- Weather cover for the underside of a six-armed drone's body, part of an IP64 enclosure. It sees sun, spray and washing.
- Datum: body centre at arm-axis level; nose toward −y, z up.
- Upper cover's rim: 189 mm out at the arms (every 60 degrees from +x), 168 mm between them, 190 mm at nose and tail, at z +1; 2 mm foam-filled seam, centred on the datum level.
- Each arm has a 49 mm square rubber collar, centred on the datum level.
- Four 37 mm leg heads lean 20 degrees outward through (±120, ±65, −27).
- Camera at the nose: lamp 26 mm wide, down to z −28; 16 mm lens at z −44.
- Tail grommet: 41 mm wide, z −24 to −1.
- Four M3 threads on the faces between side and other arms, 21 mm off each face's middle toward nose or tail, at z −9.
- Two M12 drain plugs, heads 4 mm high.
- Batteries below rise to z −68 when removed.
- 150 a year.

This is a large, thin cover with no structural load, needed 150 times a year. Vacuum forming in ASA suits that, and ASA keeps its strength in sunlight.

The wall is 2 mm. A straight skirt 30 mm deep with 3 degrees of draft lets the shell leave its tool and gives the screws and arm openings plain faces. Below it the belly rounds in to a flat floor at z −59. That is deep enough for the lens and leaves about 5 mm between the drain heads and a lifted battery.

The openings are trimmed afterwards. Those for legs, lamp and lens are 2 mm larger all round than what passes through, for squeezed foam. The arm and tail notches are 1 mm narrower than their rubber, so the rubber seals by its own squeeze. The 12.2 mm drain holes are in the floor, 100 mm ahead of and behind the centre.

The model, in build123d:

```python
"""Lower shell."""

import functools
import math
from build123d import *

ARM_Z = 528  # arm axes over the floor
CLEAR = {3: 3.4, 4: 4.5, 5: 5.5, 6: 6.6}  # clearance holes
SHELL_WALL, SHELL_DRAFT, SHELL_SECTIONS = 2, 3, 26
SEAM = 2
LOBE_R, LOBE_HALF = 189, 36  # the face that an arm leaves by
VALLEY_R, VALLEY_HALF = 168, 36  # the face between two arms
NOSE_Y = 190
SKIRT_H = 31
SKIRT_IN = SKIRT_H * math.tan(math.radians(SHELL_DRAFT))
RIM_ROW = (0, LOBE_R, VALLEY_R, LOBE_R, NOSE_Y, 8)
SKIRT_ROW = (SKIRT_H, *(r - SKIRT_IN for r in RIM_ROW[1:5]), 8)
CANOPY_ROWS = [SKIRT_ROW, (35, 185, 164, 185, 186, 8), (38, 177, 157, 180, 182, 9), (41, 156, 146, 172, 177, 11), (47, 129, 133, 160, 168, 15),
               (55, 111, 118, 143, 153, 20), (63, 94, 101, 123, 133, 22), (71, 68, 74, 92, 101, 22), (75, 44, 48, 60, 66, 22), (76, 24, 26, 33, 36, 22)]
BELLY_ROWS = [SKIRT_ROW, (35, 185, 164, 185, 186, 8), (38, 177, 157, 180, 183, 9), (41, 146, 140, 172, 179, 11), (45, 112, 119, 162, 173, 15),
              (52, 96, 106, 148, 162, 20), (57, 85, 95, 135, 149, 22), (59, 70, 79, 116, 130, 22)]
AERIAL_AT = (106, 0, 63)
AERIAL_LEAN = 11
MAST_AT = (103, 100, 53)
SEAT_D, SEAT_DRAFT, SEAT_ROUND = 21, 25, 4  # the raised seats of aerials and mast
SMA_HOLE = 6.5  # SMA bulkhead socket
MAST_D = 10
MAST_FLAT = 4.2
MAST_PLAY = 0.1
PLATE_T = 3
CLAMP_H = 48
DECK = CLAMP_H / 2 + PLATE_T  # outer face of either plate
POST_SIDE = 21
SHELL_SCREW_Z = 9
GROMMET_SIZE = (41, 33, 11.5)
TAIL_NOTCH = (GROMMET_SIZE[0] - 1, CLAMP_H / 2 - 0.5)
DRAIN_HOLE = 12.2
DRAIN_YS = (-100, 100)
CAMERA_W = 26
LAMP_Z = -16
LAMP_H = 24
LENS_Z = -44
LENS_D = 16
LEG_LEAN, LEG_Y = 20, 65
SKID_X = 296
PAD_D = 36
SKID_Z = PAD_D / 2
LEG_SPAN = (ARM_Z - DECK - SKID_Z) / math.cos(math.radians(LEG_LEAN))  # from the skid's axis to the bottom plate
LEG_HEAD_D = 37
LEG_SOCKET_L = 62
DOWN = (Align.CENTER, Align.CENTER, Align.MAX)


def sin(degrees):
    return math.sin(math.radians(degrees))


def cos(degrees):
    return math.cos(math.radians(degrees))


def tan(degrees):
    return math.tan(math.radians(degrees))


def polar(r, degrees, side=0):
    return (r * cos(degrees) - side * sin(degrees), r * sin(degrees) + side * cos(degrees))


def facing(origin, direction):
    """A place whose z points along the direction."""
    return Plane(origin, z_dir=direction).location


def sides_of(points):
    """An anticlockwise polygon's sides: start, end, and the way inward."""
    corners = [Vector(point) for point in points]
    return [(a, b, Vector(a.Y - b.Y, b.X - a.X).normalized()) for a, b in zip(corners, corners[1:] + corners[:1])]


def moved_corner(corner, m, n, by_m, by_n):
    """Where two sides meet, once each has moved in along its normal."""
    return corner + (m * (by_m - by_n * m.dot(n)) + n * (by_n - by_m * m.dot(n))) / (1 - m.dot(n) ** 2)


def eased(points, ease, z, insets=None):
    """A level outline through a polygon's sides, each corner blended over the length ease, and each side moved in by its inset."""
    sides, edges = sides_of([(x, y, z) for x, y in points]), []
    insets = insets or [0] * len(sides)
    steps = [(b - a).normalized() * min(ease, 0.45 * (b - a).length) for a, b, _ in sides]
    lines = [(a + step + n * by, b - step + n * by) for (a, b, n), step, by in zip(sides, steps, insets)]
    for k, (start, end) in enumerate(lines):
        following = (k + 1) % len(sides)
        edges.append(Edge.make_line(start, end))
        edges.append(Edge.make_bezier(end, moved_corner(sides[k][1], sides[k][2], sides[following][2], insets[k], insets[following]), lines[following][0]))
    return Wire(edges)


def flowing(rows, count):
    """Rows at even steps, on curves that pass through the given ones and never overshoot them."""
    steps = [math.hypot(b[0] - a[0], (abs(b[1] - a[1]) + abs(b[2] - a[2])) / 2) for a, b in zip(rows, rows[1:])]
    rates = [[(v - u) / h for u, v in zip(a, b)] for a, b, h in zip(rows, rows[1:], steps)]
    slopes = [rates[0], *([2 * p * q / (p + q) if p * q > 0 else 0 for p, q in zip(a, b)] for a, b in zip(rates, rates[1:])), rates[-1]]
    even = []
    for i in range(count):
        s, k = i * sum(steps) / (count - 1), 0
        while k < len(steps) - 1 and s > steps[k]:
            s, k = s - steps[k], k + 1
        t, h = s / steps[k], steps[k]
        even.append([(1 + 2 * t) * (1 - t) ** 2 * a + t * (1 - t) ** 2 * h * p + t * t * (3 - 2 * t) * b + t * t * (t - 1) * h * q
                     for a, b, p, q in zip(rows[k], rows[k + 1], slopes[k], slopes[k + 1])])
    return even


def wall_sections(rows, outline, wall, rises):
    """For each row: its outline, level and side insets, which put the faces one wall inside those of the rows."""
    sections = []
    for k, row in enumerate(rows):
        below, above = rows[max(k - 1, 0)], rows[min(k + 1, len(rows) - 1)]
        leans = [math.atan2((a + b - c - d).dot(n) / 2, above[0] - below[0]) for (a, b, n), (c, d, _) in zip(sides_of(outline(below)), sides_of(outline(above)))]
        rise = wall * rises.get(k, sum(map(math.sin, leans)) / len(leans))
        sections.append((outline(row), row[0] + rise, [(wall - rise * math.sin(lean)) / math.cos(lean) for lean in leans]))
    return sections


def star(row):
    """The body's outline in one row, anticlockwise from the arm on +x."""
    _, side, valley, front, nose, _ = row
    quarter = [polar(side, 0, LOBE_HALF * side / LOBE_R), *(polar(valley, 30, s * VALLEY_HALF * valley / VALLEY_R) for s in (-1, 1)),
               *(polar(front, 60, s * LOBE_HALF * front / LOBE_R) for s in (-1, 1))]
    half = quarter + [(0, nose)] + [(-x, y) for x, y in reversed(quarter)]
    return half + [(-x, -y) for x, y in half]


def skirt_line(z, wall, drop=None):
    """The outline of a shell's straight skirt at a level; drop is how far that lies up the draft."""
    outline = star(RIM_ROW)
    return eased(outline, RIM_ROW[5], z, [wall + (abs(z) if drop is None else drop) * tan(SHELL_DRAFT)] * len(outline))


def raised_seat(wall):
    top = SEAT_D / 2 - wall * tan(45 - SEAT_DRAFT / 2)
    with BuildPart() as seat:
        with Locations((0, 0, -wall)):
            Cone(top + 20 * tan(SEAT_DRAFT), top, 20, align=DOWN)
        fillet(seat.edges().group_by(Axis.Z)[-1], SEAT_ROUND - wall)
    return seat.part


@functools.cache
def shell_body(way, wall):
    """Canopy (way 1) or lower shell (way -1) as a solid; with a wall, the room inside it."""
    rows = flowing(CANOPY_ROWS if way > 0 else BELLY_ROWS, SHELL_SECTIONS)
    sections = wall_sections(rows, star, wall, {0: 0, SHELL_SECTIONS - 1: -1})
    dome = [skirt_line(way * SKIRT_H, wall), *(eased(outline, row[5], way * z, insets) for row, (outline, z, insets) in zip(rows[1:], sections[1:]))]
    with BuildPart() as body:
        add(Solid.make_loft([skirt_line(way * SEAM / 2, wall), dome[0]], ruled=True))
        add(Solid.make_loft(dome))
        if way > 0:
            with Locations(*CANOPY_SEATS):
                add(raised_seat(wall))
    return body.part


AERIAL_SEATS = [Location((s * AERIAL_AT[0], *AERIAL_AT[1:]), (0, s * AERIAL_LEAN, 0)) for s in (-1, 1)]
CANOPY_SEATS = [*AERIAL_SEATS, Location(MAST_AT)]
POST_PLACES = [Location((*polar(0, a, s * POST_SIDE), 0), (0, 0, a)) for a, s in ((30, 1), (150, -1), (210, 1), (330, -1))]
LEG_PLACES = [Location((s * SKID_X, y, SKID_Z), (0, -s * LEG_LEAN, 0)) * Rot(0, 0, 90 - 90 * s) for s in (1, -1) for y in (-LEG_Y, LEG_Y)]  # z up the leg, x outward


def shell_screws(way):
    """Where the four screws of a shell bear on its outside."""
    seat = facing((VALLEY_R - SHELL_SCREW_Z * tan(SHELL_DRAFT), 0, way * SHELL_SCREW_Z), (cos(SHELL_DRAFT), 0, way * sin(SHELL_DRAFT)))
    return [place * seat for place in POST_PLACES]


LAMP_WINDOW = (CAMERA_W + 2 * SEAM, -LAMP_Z + LAMP_H / 2 + SEAM)  # width, depth from the seam
LENS_HOLE, LENS_HOLE_L, LEG_HOLE = LENS_D + 2 * SEAM, 46, LEG_HEAD_D + 2 * SEAM
DRAIN_SEATS = [facing((0, y, -BELLY_ROWS[-1][0]), (0, 0, -1)) for y in DRAIN_YS]
LEG_TOPS = [Pos(0, 0, -ARM_Z) * place * Pos(0, 0, LEG_SPAN) for place in LEG_PLACES]


def mast_section(play):
    """Round, with its flat toward the tail."""
    with BuildSketch() as section:
        Circle(MAST_D / 2 + play)
        with Locations((0, MAST_FLAT + play)):
            Rectangle(2 * MAST_D, MAST_D, align=(Align.CENTER, Align.MIN), mode=Mode.SUBTRACT)
    return section.sketch


def shell_openings(way):
    """All that is trimmed and drilled out of a formed shell."""
    with BuildPart() as openings:
        with PolarLocations(LOBE_R, 6):
            Box(20, CLAMP_H, CLAMP_H)
        with Locations(*shell_screws(way)):
            Cylinder(CLEAR[3] / 2, 4 * SHELL_WALL)
        if way > 0:
            with Locations(*AERIAL_SEATS):
                Cylinder(SMA_HOLE / 2, 4 * SHELL_WALL)
            with BuildSketch(Plane(MAST_AT)):
                add(mast_section(MAST_PLAY))
            extrude(amount=2 * SHELL_WALL, both=True)
        else:
            with Locations((0, -NOSE_Y, 0)):
                Box(LAMP_WINDOW[0], 20, 2 * LAMP_WINDOW[1])
            with Locations(facing((0, -NOSE_Y, LENS_Z), (0, -1, 0))):
                Cylinder(LENS_HOLE / 2, LENS_HOLE_L, align=DOWN)
            with Locations(*LEG_TOPS):
                Cylinder(LEG_HOLE / 2, LEG_SOCKET_L, align=DOWN)
            with Locations((0, NOSE_Y, 0)):
                Box(TAIL_NOTCH[0], 20, 2 * TAIL_NOTCH[1])
            with Locations(*DRAIN_SEATS):
                Cylinder(DRAIN_HOLE / 2, 4 * SHELL_WALL)
    return openings.part


way = -1

with BuildPart() as cover:
    add(shell_body(way, 0))
    add(shell_body(way, SHELL_WALL), mode=Mode.SUBTRACT, clean=False)
    add(shell_openings(way), mode=Mode.SUBTRACT, clean=False)

result = cover.part
```
